A steel cover shuts in the drive motor on the inner side of each crawler frame. Please design the supports that it is screwed to.

The cover is 4.8 mm thick and has four 9 mm holes for M8 screws, 16 mm long. It lies on the edge of a rib that stands 60 mm off the frame's plate, so the supports must end level with that rib. The frame's plate is S355, 12.7 mm thick, and is welded up before painting.

Round each hole's centre there is a free radius of 13 mm. Beyond that come the rib and the heads of the motor's bolts. Cover and hose shield together weigh under 4 kg, but they are shaken and hit by rubble. The cover comes off whenever the motor is serviced. We need 16 supports a year.

The load is small, so the height and the thread decide this piece. It is a 60 mm length of 19.05 mm round bar, sawn off, which puts its end level with the rib. The cover then rests on rib and posts together and isn't bent when the screws are tightened.

S355 welds readily to the frame's plate. The bar's 9.5 mm radius leaves 3.5 mm inside the free radius, and about 5.5 mm of wall round the M8 thread.

The end is tapped M8, 16 mm deep, with the core hole drilled 3.75 mm deeper for the tap. A 16 mm screw passes through 4.8 mm of cover and holds in 11 mm of thread, 1.4 diameters. That suits a joint that is opened at every service.

The part in CadQuery (millimetres):

```python
"""Cover post."""

import cadquery as cq

PITCH = {4: 0.7, 5: 0.8, 6: 1, 8: 1.25, 10: 1.5, 12: 1.75, 16: 2, 20: 2.5}
DRIVE_RIB_DEEP = 60
COVER_POST = 19.05


def tap(body, d, depth):
    """Blind threads, with the core hole three pitches deeper."""
    core = round(d - PITCH[d], 1)
    return body.faces(">Z").workplane().cboreHole(core, d, depth, depth + 3 * PITCH[d])


post = cq.Workplane("XY").circle(COVER_POST / 2).extrude(DRIVE_RIB_DEEP)
post = tap(post, 8, 16)

result = post
```
